A wheeled hospital therapy table stands on a frame that is open at its foot end. This part is the left arm of that opening and joins a front castor post to the frame's cross member.

- Datum: the castor post's vertical axis, at floor level. The post is 50 mm in diameter and runs from 125 to 245 mm above the floor.
- The cross member is rectangular tube, 40 mm wide and 100 mm high, with its top at 240 mm. Its centre line lies 550 mm behind the datum, at right angles to this part, and its end is cut at 45° for a corner joint.
- The castor pushes up with 1,400 N.
- A moving foot support passes 109 mm inboard of the datum.
- Indoor use, wiped with disinfectant.
- 150 a year.

The leg is a cantilever: 1,400 N at the post, 530 mm from the near end of the corner joint, gives 742 N m. I use the cross member's own section, 100 × 40 mm tube with a 5 mm wall, so that the mitre meets edge to edge and the tops lie flush. With its rounded corners its section modulus is about 28,400 mm³, so the stress is only 26 MPa, and the post rises about 0.2 mm as the leg bends.

S235 is ample at that stress and welds easily. Bare, it would rust under the disinfectant, so the frame is powder coated after welding. The tube is sawn, with a 45° mitre at one end that leaves the outer side longer, to 570 mm from the post's axis. The other end is notched to a 25 mm radius, so the tube wraps the round post and the weld follows its side instead of touching along one line. At 40 mm wide the leg stays well clear of the foot support.

CAD program (CadQuery, mm):

```python
"""Base leg. From a front castor post to the mitre with the cross member.

The origin is on the post's axis at the tube's mid-height, 190 mm above the floor.
x runs toward the cross member, y outward and z down.
"""

import cadquery as cq

WALL = 4  # box_tube's default, not used for this leg
BASE_WALL = 5  # of this leg and the cross member
BASE_W = 40
BASE_H = 100
POST_D = 50
COPE_START = 16  # from a post's axis to the tips of the tube that meets it
CROSS_Y = 550


def box_tube(w, h, start, end, wall=WALL):
    """Rectangular tube along x, w wide along y and h high."""
    plane = cq.Workplane("YZ", origin=(start, 0, 0))
    outer = plane.rect(w, h).extrude(end - start).edges("|X").fillet(wall + 2)
    bore = (
        plane.rect(w - 2 * wall, h - 2 * wall)
        .extrude(end - start)
        .edges("|X")
        .fillet(2)
    )
    return outer.cut(bore)


mitre = (
    cq.Workplane("XY")
    .polyline(
        [
            (CROSS_Y - BASE_W, -BASE_W),
            (CROSS_Y + BASE_W, -BASE_W),
            (CROSS_Y + BASE_W, BASE_W),
        ]
    )
    .close()
    .extrude(BASE_H, both=True)
)
post = cq.Workplane("XY").circle(POST_D / 2).extrude(BASE_H, both=True)

leg = (
    box_tube(BASE_W, BASE_H, COPE_START, CROSS_Y + BASE_W, BASE_WALL)
    .cut(mitre)
    .cut(post)
)

result = leg
```
